The feet of a delivery drone are elastomer hoops of 55 Shore D, each held up against a leg by two M4 button-head screws. Tightened straight on the elastomer, the screws would creep loose. This piece goes between screw and hoop.

Needed: 800 a year.
- The hoop's crown is 5 mm thick, with 6.8 mm holes 16 mm apart.
- The screw enters from inside the hoop; its head is 7.6 mm across.
- Above the crown is the leg's flat face, with a threaded insert in it.
- The screw must tighten solidly, with the crown nipped by 0.5 mm.
- The piece should stay in the hoop when the foot is off.
- Hard landings put 1 kN through the foot. Rain and road salt.

A flanged sleeve gives the screw a hard path to the leg's face and leaves the elastomer only lightly squeezed. It is turned from stainless 303 bar, which machines freely and stands rain, though salt may stain it, and is drilled in the same chucking.

The shank is 4.5 mm long in a 5 mm crown, so the screw goes solid once the flange has nipped the hoop by 0.5 mm. At 7 mm across in a 6.8 mm hole it presses in and stays there; a 0.4 mm chamfer starts it. The bore is 4.3 mm for the M4 screw.

The flange is 12 mm across and 1.2 mm thick. It spreads the hold over 75 mm² of elastomer and extends well past the 7.6 mm screw head. With holes 16 mm apart, two flanges keep 4 mm between them.

CAD program (CadQuery, mm):

```python
"""Foot bush. The screw tightens it on the insert, and its flange holds the hoop's crown; z = 0 is the screw's seat"""

import cadquery as cq

FOOT_BUSH_D, FOOT_BUSH_BORE, FOOT_BUSH_L, FOOT_BUSH_CHAMFER = 7, 4.3, 4.5, 0.4
FOOT_FLANGE_D = 12
FOOT_FLANGE_T = 1.2

result = (
    cq.Workplane("XY")
    .circle(FOOT_FLANGE_D / 2)
    .extrude(FOOT_FLANGE_T)
    .faces(">Z")
    .workplane()
    .circle(FOOT_BUSH_D / 2)
    .extrude(FOOT_BUSH_L)
    .faces(">Z")
    .edges()
    .chamfer(FOOT_BUSH_CHAMFER)
    .faces(">Z")
    .workplane()
    .hole(FOOT_BUSH_BORE)
)
```
